- Needed: 20,000 a year, to close the rear of a servo motor over its encoder and carry the encoder's receptacle.
- Datum: the rear bracket's flat land and the shaft axis; depths count rearward, heights upward.
- Bracket: a round register of 85 mm stands 3.4 proud of the land. Tapped M4 holes lie at (±27.5, 43.5) and (±22, -46.5).
- A rubber seal lies in a channel 5 wide. Its middle follows a circle of radius 45.1, joined at the top to a block 39.4 wide that reaches a height of 59.9.
- Encoder and harness fill a radius of 41 and a depth of 35.
- Receptacle: axis upright at depth 21.2; flange 38 square, underside at height 66.5 on a gasket 0.8 thick when squeezed. Four M3 screws on a 29.4 square. Its 28 mm barrel reaches down 6, its solder cups 10.
- Chips and coolant spray, IP67.

One shell has to seal against the bracket and also hold an upright connector, so I die-cast it in A380 with a slide for the connector's turret. Both sealing faces are milled.

The shell is 42.2 mm deep, with 3 mm of wall at the mouth and a 3 mm back. That leaves about 4 mm behind the encoder's plug. Its 42.7 mm bore radius slips over the register with 0.2 mm of play a side at the mouth, which the core's draft of 1.5 degrees narrows to 0.1 mm at the register's top edge. A foot rim of 51 mm radius reaches past the seal's channel, so metal seats on metal and the channel's depth sets the squeeze.

The turret is 41.4 mm wide and open toward the bracket, so the harness can be led in before closing. Its roof is about 8 mm thick, enough for blind M3 holes 6.6 deep that don't break through to the inside. A 32 mm opening passes the barrel.

Four ears, 9 mm thick, take the M4 screws. The lower pair is closer together, so the cover fits one way only. Fins and ribs run along the sides.

The part in build123d (millimetres):

```python
"""Encoder cover."""

import math
from build123d import *

STOCK = 0.5  # on cast faces that are machined
DRAFT, CORE_DRAFT = 1, 3  # outside; on cores
CLEAR = {2: 2.2, 3: 3.4, 4: 4.5, 5: 5.5, 6: 6.6}  # clearance holes
PITCH = {2: 0.4, 3: 0.5, 4: 0.7, 5: 0.8, 6: 1}
GASKET_GAP = 0.8
FLANGE_T = 13
FRAME_L = 99
FRAME_REAR = -FLANGE_T - FRAME_L
LAND_T = 6.8
EAR_X, EAR_Y, EAR_R, EAR_T = 27.5, 43.5, 5, 9
LOW_EAR_X, LOW_EAR_Y = 22, -46.5  # closer than the upper pair, so that the cover fits one way only
COVER_FRONT = FRAME_REAR - LAND_T
COVER_L = 161 + COVER_FRONT
COVER_R, COVER_BORE_R, COVER_BACK = 45.7, 42.7, 3
COVER_FINS, COVER_FIN_PITCH, COVER_FIN_TIP = 5, 8.5, 49.5
COVER_RIBS, COVER_RIB_TIP, TIP_R = (32, 41, 50), 48.6, 1.7
FOOT_R, FOOT_T, FOOT_BLEND = 51, 2.5, 8  # the rim that the ribs run out into
TURRET_W = 41.4
TURRET_OPENING = 32
TURRET_WALL = 3
TURRET_ROOF = 57.5
SIGNAL_SHELL = dict(thread=31.8, flange=38, holes=29.4, barrel=28, pin=1.6, pin_h=15)  # 20-29P, 1 1/4-18
SHELL_H = 21.5
SIGNAL_Z = -140
SIGNAL_TOP = 88
SHELL_THREAD, SHELL_DRILL = 5.6, 6.6  # tapped holes under the flanges
TURRET_TOP = SIGNAL_TOP - SHELL_H - GASKET_GAP
BOTTOM = (Align.CENTER, Align.CENTER, Align.MIN)


def polar(radius, angle):
    return radius * math.cos(math.radians(angle)), radius * math.sin(math.radians(angle))


def circle_of(radius, count, first=0):
    return [polar(radius, first + 360 * k / count) for k in range(count)]


def square_of(side):
    return circle_of(side / math.sqrt(2), 4, 45)


def lean(height, angle=CORE_DRAFT):
    return height * math.tan(math.radians(angle))


def half_section(points):
    """The (radius, z) outline of a round feature."""
    with BuildSketch(Plane.XZ) as section:
        with BuildLine():
            Polyline(points, close=True)
        make_face()
    return section.sketch


def boss(radius, z0, z1, angle=CORE_DRAFT):
    """Half section of a boss or core pin that narrows from z0 to z1."""
    return half_section([(0, z0), (radius, z0), (radius - lean(abs(z1 - z0), angle), z1), (0, z1)])


def rounds(section, places):
    """That half section turned about upright axes at each place."""
    with BuildPart() as one:
        revolve(section, Axis.Z)
    return [Pos(x, y) * one.part for x, y in places]


def blind_hole(size, thread, depth, z, way=-1):
    """Half section of a tapped hole that starts at z, with its core hole and the drill's point."""
    core = (size - PITCH[size]) / 2
    steps = [(0, 0), (size / 2, 0), (size / 2, thread), (core, thread), (core, depth), (0, depth + lean(core, 20))]
    return half_section([(r, z + way * d) for r, d in steps])


EARS = [(EAR_X, EAR_Y), (-EAR_X, EAR_Y), (-LOW_EAR_X, LOW_EAR_Y), (LOW_EAR_X, LOW_EAR_Y)]


def keyhole(radius, width, top, corner):
    """A circle with a turret toward +y."""
    with BuildSketch() as outline:
        Circle(radius)
        Rectangle(width, top, align=(Align.CENTER, Align.MIN))
        fillet([v for v in outline.vertices() if v.Y > 1], corner)
    return outline.sketch


def cover_mouth():
    return keyhole(COVER_BORE_R, TURRET_W - 2 * TURRET_WALL, TURRET_ROOF, 3)


def shell_cores(shell):
    """Cored leads of the tapped holes under a receptacle; z = 0 is the finished seat."""
    return rounds(boss(1.25, 2 * STOCK, -SHELL_THREAD), square_of(shell["holes"]))


def cover_fin(tip, root, half):
    """A tapered fin along x with a round tip."""
    slope = math.atan2(half - TIP_R, tip - TIP_R - root)
    with BuildPart() as fin:
        for z in (-STOCK, COVER_L):
            less = lean(z + STOCK, DRAFT)
            x, y = tip - TIP_R + (TIP_R - less) * math.sin(slope), (TIP_R - less) * math.cos(slope)
            with BuildSketch(Plane.XY.offset(z)):
                with BuildLine():
                    Polyline((x, y), (root, half - less), (root, less - half), (x, -y))
                    ThreePointArc((x, -y), (tip - less, 0), (x, y))
                make_face()
        loft(ruled=True)
    return fin.part


TURRET_MID = COVER_FRONT - SIGNAL_Z
TURRET_FACE = Plane((0, TURRET_TOP, TURRET_MID), x_dir=(1, 0, 0), z_dir=(0, 1, 0))


def cover_room():
    with BuildPart() as room:
        extrude(Pos(0, 0, -STOCK) * cover_mouth(), amount=COVER_L - COVER_BACK + STOCK, taper=1.5)
        fillet(room.faces().sort_by(Axis.Z)[-1].edges(), 1)
    return room.part


def turret_room():
    with BuildPart() as room:
        with BuildSketch(TURRET_FACE.offset(2)):
            Circle(TURRET_OPENING / 2)
        extrude(amount=TURRET_ROOF - TURRET_TOP - 4, taper=3)
        add([TURRET_FACE * pin for pin in shell_cores(SIGNAL_SHELL)])
    return room.part


def cover_casting():
    side_fin, rib = cover_fin(COVER_FIN_TIP, 38, 3.3), cover_fin(COVER_RIB_TIP, 43.5, 2.6)
    with BuildPart() as casting:
        with BuildSketch(Plane.XY.offset(-STOCK)) as outline:
            Circle(COVER_R)
            Rectangle(TURRET_W, TURRET_TOP + STOCK + lean(COVER_L, DRAFT), align=(Align.CENTER, Align.MIN))
            fillet([v for v in outline.vertices() if 0 < v.Y < COVER_R], 3)
        extrude(amount=COVER_L + STOCK, taper=DRAFT)
        revolve(half_section([(0, -STOCK), (FOOT_R, -STOCK), (FOOT_R - 0.2, FOOT_T), (COVER_R + 1.2, FOOT_T + 2.5), (COVER_R - 1, FOOT_BLEND + 2), (0, FOOT_BLEND + 2)]), Axis.Z)
        for turn in (0, 180):
            with Locations(*[Location((0, (k - (COVER_FINS - 1) / 2) * COVER_FIN_PITCH), turn) for k in range(COVER_FINS)]):
                add(side_fin)
            with Locations(*[Rot(0, 0, turn + side * a) for a in COVER_RIBS for side in (1, -1)]):
                add(rib)
        with BuildSketch(Plane.XY.offset(-STOCK)):
            with Locations(*[Location((x * 0.94, y * 0.94), math.degrees(math.atan2(y, x))) for x, y in EARS]):
                SlotCenterToCenter(0.12 * math.hypot(EAR_X, EAR_Y), 2 * EAR_R)
            with Locations((0, EAR_Y - 3)):  # fills the slit between the upper ears and the turret
                Rectangle(2 * EAR_X, 10)
        extrude(amount=EAR_T + STOCK, taper=2)
        add(cover_room(), mode=Mode.SUBTRACT)
        add(turret_room(), mode=Mode.SUBTRACT)
        add(rounds(boss(CLEAR[4] / 2 - 0.2, EAR_T, -STOCK), EARS), mode=Mode.SUBTRACT)
    return casting.part


with BuildPart() as cover:
    add(cover_casting())
    split(bisect_by=Plane.XY, keep=Keep.TOP)
    split(bisect_by=TURRET_FACE, keep=Keep.BOTTOM)
    with Locations(*EARS):
        Cylinder(CLEAR[4] / 2, EAR_T, align=BOTTOM, mode=Mode.SUBTRACT)
    add([TURRET_FACE * h for h in rounds(blind_hole(3, SHELL_THREAD, SHELL_DRILL, 0), square_of(SIGNAL_SHELL["holes"]))], mode=Mode.SUBTRACT)

result = cover.part
```
